This is the part the patient sees and leans on: the upper surface of an overbed table, 1,000 a year.

Datum: the top face of the plywood core, at its centre.

- Core: 869 x 369 x 12 mm, glued underneath. Like the pan, it follows this part's outline, set in evenly all round.
- Bottom pan: its lip, 888.9 x 388.9 mm outside, stands 0.5 mm above the datum, and its underside is 14.5 mm below. The joint between them needs at least 2 mm of sealant, except at the pan's small spacers, put in from below. Drips must fall clear of it.
- Overall size between 800 x 350 and 1,000 x 450 mm.

It must hold a spilled litre and have no joints, fixings or tight corners on top, since it is wiped several times a day. Forearms rest on the edge, and one long side faces the patient's body. A hand may lean on the edge with 200 N. Tooling money is short.

One skin of ABS, vacuum-formed from 3 mm sheet, gives a top without a joint, and its tool costs far less than an injection mould. The core below takes the bending, so about 2.5 mm of finished wall is enough.

At 900 x 400 mm the skirt passes outside the pan's lip with 2 mm for the sealant. The skirt is 35 mm deep and ends 5 mm below the pan's underside, so drips leave from its edge and not at the joint.

The rim stands 13 mm above the well. A litre spread over about 0.25 m² is 4 mm deep. The rim is 32 mm wide and rolls over with a 16 mm radius outside and 10 inside, which is kind to forearms and easy to wipe. The patient's edge is hollowed by 21 mm.

Forming asks for draft and no undercuts: the skirt has 3 degrees and the well's sides 15. The trimmed lower edge is rounded by 1 mm.

CAD program (FreeCAD, mm):

```python
"""Tray."""

from math import asin, cos, degrees, radians, sin, tan

import FreeCAD as App
import Part
from FreeCAD import Vector

TRAY_L, TRAY_W, TRAY_R = 900, 400, 75
HOLLOW_R, BELLY_R, END_TAPER = 3000, 9000, 4  # the patient's edge is hollow, the other bows out, and the ends lean in
RIM_W, RIM_H, RIM_R, RIM_INNER_R, WELL_R = 32, 13, 16, 10, 4
WELL_DRAFT, SKIRT_DRAFT = 15, 3
SHELL_H, SKIRT_EDGE_R = 35, 1  # the skirt covers the whole edge, and drips below the seam
TRAY_WALL = 2.5  # both shells are formed from one batch of 3 mm sheet, and shrink alike


def tray_outline(inset, z=0):
    """The tray's plan, set in all round: four round corners, the hollow edge toward the patient and the bowed one opposite."""
    near_x, far_y, radius = TRAY_L / 2 - TRAY_R, TRAY_W / 2 - TRAY_R, TRAY_R - inset
    bow = degrees(asin(near_x / (BELLY_R - TRAY_R)))
    near_y = (BELLY_R - TRAY_R) * (1 - cos(radians(bow))) - far_y
    far_x = near_x - (far_y - near_y) * tan(radians(END_TAPER))
    lean = degrees(asin(far_x / (HOLLOW_R + TRAY_R)))
    hollow_y = far_y + (HOLLOW_R + TRAY_R) * cos(radians(lean)) - (HOLLOW_R + inset)

    def corner(x, y, start, end):
        """The start, middle and end of a corner's arc."""
        angles = [radians(a) for a in (start, (start + end) / 2, end)]
        return [Vector(x + radius * cos(a), y + radius * sin(a), z) for a in angles]

    far_right = corner(far_x, far_y, END_TAPER, 90 + lean)
    far_left = corner(-far_x, far_y, 90 - lean, 180 - END_TAPER)
    near_left = corner(-near_x, near_y, 180 - END_TAPER, 270 - bow)
    near_right = corner(near_x, near_y, 270 + bow, 360 + END_TAPER)
    curves = [
        Part.Arc(*far_right),
        Part.Arc(far_right[2], Vector(0, hollow_y, z), far_left[0]),
        Part.Arc(*far_left),
        Part.LineSegment(far_left[2], near_left[0]),
        Part.Arc(*near_left),
        Part.Arc(near_left[2], Vector(0, inset - TRAY_W / 2, z), near_right[0]),
        Part.Arc(*near_right),
        Part.LineSegment(near_right[2], far_right[0]),
    ]
    return Part.Wire([curve.toShape() for curve in curves])


def drafted_block(inset, z, height, draft):
    """A solid on the tray's plan at z, narrowing by the draft over its height; a negative height goes down."""
    end_inset = inset + abs(height) * tan(radians(draft))
    return Part.makeLoft([tray_outline(inset, z), tray_outline(end_inset, z + height)], True, True)


def flat_wires(shape, z):
    """The wires of the flat face at height z, the innermost first."""
    face = next(f for f in shape.Faces if all(abs(v.Z - z) < 1e-4 for v in f.Vertexes))
    return sorted(face.Wires, key=lambda wire: wire.Length)


def tray_form(skin):
    """The solid under the tray's show face (skin 0), or that far below it; the skirt ends on z = 0."""
    top = SHELL_H - skin
    well = drafted_block(RIM_W - skin * tan(radians(45 - WELL_DRAFT / 2)), top, -RIM_H, WELL_DRAFT)
    form = drafted_block(skin, 0, top, SKIRT_DRAFT).cut(well)
    form = form.makeFillet(WELL_R + skin, flat_wires(form, top - RIM_H)[0].Edges)
    rim_inner = flat_wires(form, top)[0]
    form = form.makeFillet(RIM_INNER_R - skin, rim_inner.Edges)
    rim_outer = flat_wires(form, top)[-1]
    return form.makeFillet(RIM_R - skin, rim_outer.Edges)


tray = tray_form(0).cut(tray_form(TRAY_WALL))
skirt_edge = flat_wires(tray, 0)[-1]
tray = tray.makeFillet(SKIRT_EDGE_R, skirt_edge.Edges)

result = tray
Part.show(result)
```
